A 22 mm anodised rod slides out of a tube through this end piece, which guides it and carries its 22 × 1.5 mm O-ring. Take z = 0 at the face that lies on the tube's gasket, positive outward. The tube is a keyhole in outline: 19 mm radius, with a foot 18 mm wide that reaches 30 mm below the axis. Its bore has a 17.4 mm radius and three ribs, 4.8 mm wide, that reach in to 13.7 mm at 90°, 210° and 330°; each has a port at 16 mm radius for a 2.9 mm tapping screw with a 5.5 mm head. The rod is loaded along its axis, so side forces are small, and it moves at up to 4.5 mm/s. Spray and 1 mm wires must stay out. Yearly need: 50,000.

The rod rubs here, so I use acetal, which slides well on an anodised rod. The cap is moulded, and a lathe then cuts the 22.2 mm bore and the seal's groove, an undercut that a plain core couldn't release.

The plate is 3 mm thick and overhangs the tube by 0.3 mm. A sleeve reaches 5 mm inward, which makes the bore 8 mm long. Three pairs of fins on the sleeve straddle the tube's ribs with 0.2 mm of play and locate the cap as it goes in.

The groove is 24.5 mm across and 2 mm wide. It leaves 1.25 mm for the 1.5 mm cord, a squeeze of 17%. The screw heads sit in recesses 1 mm deep that open to the rim.

CAD program (CadQuery, mm):

```python
"""Front cap."""

import cadquery as cq

DRAFT, CAST_DRAFT = 0.6, 2
NUT_ROOT_D = 12.5
FIN_T, FIN_PLAY = 3, 0.2
TUBE_R = 19
TUBE_WALL = 1.6
CHANNEL_HALF = 9
CHANNEL_BELOW = 30
PORT_R = 16
PORT_RIB = 4.8
PORT_ANGLES = (90, 210, 330)
TUBE_BORE_R = TUBE_R - TUBE_WALL
CAP_T, CAP_RIM, CAP_RECESS_W, CAP_RECESS = 3, 0.3, 6, 1
SLEEVE_R = 13.3
SLEEVE_L = 5
CAP_BORE = 22.2
SEAL_GROOVE_D = 24.5
SEAL_GROOVE_W = 2
SEAL_AT = 0.7


def keyhole(radius, half, below, corner=1):
    return (
        cq.Sketch()
        .circle(radius)
        .push([(0, -below / 2)])
        .rect(2 * half, below)
        .reset()
        .clean()
        .vertices(cq.selectors.BoxSelector((-radius, -below - 1, -1), (radius, -1, 1)))
        .fillet(corner)
        .reset()
    )


def tube_outline(grow=0):
    return keyhole(TUBE_R + grow, CHANNEL_HALF + grow, CHANNEL_BELOW + grow)


def port_places(plane, radius=PORT_R):
    return plane.polarArray(radius, PORT_ANGLES[0], 360, len(PORT_ANGLES))


def fins():
    """Three pairs of fins that run in the tube's bore, a fin on each side of a screw port."""
    x = (NUT_ROOT_D + TUBE_R) / 2
    y = (PORT_RIB + 2 * FIN_PLAY + FIN_T) / 2
    section = (
        cq.Sketch()
        .push([(x, -y), (x, y)])
        .rect(TUBE_R, FIN_T)
        .reset()
        .circle(TUBE_BORE_R - FIN_PLAY, mode="i")
    )
    pair = cq.Workplane("XY").placeSketch(section).extrude(-SLEEVE_L, taper=DRAFT)
    return [pair.rotate((0, 0, 0), (0, 0, 1), angle) for angle in PORT_ANGLES]


def cap_moulding():
    """The front cap before its bore and groove are cut; z = 0 bears on its gasket.

    The middle is drawn solid; the mould cores it 0.6 to 1 mm under the bore's diameter, for the lathe to finish.
    """
    cap = cq.Workplane("XY").placeSketch(tube_outline(CAP_RIM)).extrude(CAP_T, taper=CAST_DRAFT)

    # guide sleeve
    sleeve = cq.Workplane("XY", origin=(0, 0, -SLEEVE_L)).circle(SLEEVE_R).extrude(SLEEVE_L, taper=-DRAFT)
    cap = cap.union(sleeve)
    for pair in fins():
        cap = cap.union(pair)

    port = cq.Solid.makeCone(1.6, 1.65, CAP_T)
    cap = cap.cut(port_places(cq.Workplane("XY")).eachpoint(lambda loc: port.moved(loc)))

    # the screws' heads lie in recesses that open to the rim
    recesses = (
        port_places(cq.Workplane("XY", origin=(0, 0, CAP_T - CAP_RECESS)), PORT_R + CAP_RECESS_W / 2)
        .slot2D(2 * CAP_RECESS_W, CAP_RECESS_W)
        .extrude(CAP_RECESS)
    )
    return cap.cut(recesses)


bore = cq.Workplane("XY", origin=(0, 0, -SLEEVE_L)).circle(CAP_BORE / 2).extrude(SLEEVE_L + CAP_T)

# groove for the O-ring 22 x 1.5
groove = (
    cq.Workplane("XY", origin=(0, 0, SEAL_AT - SEAL_GROOVE_W / 2))
    .circle(SEAL_GROOVE_D / 2)
    .extrude(SEAL_GROOVE_W)
)

result = cap_moulding().cut(bore).cut(groove)
```
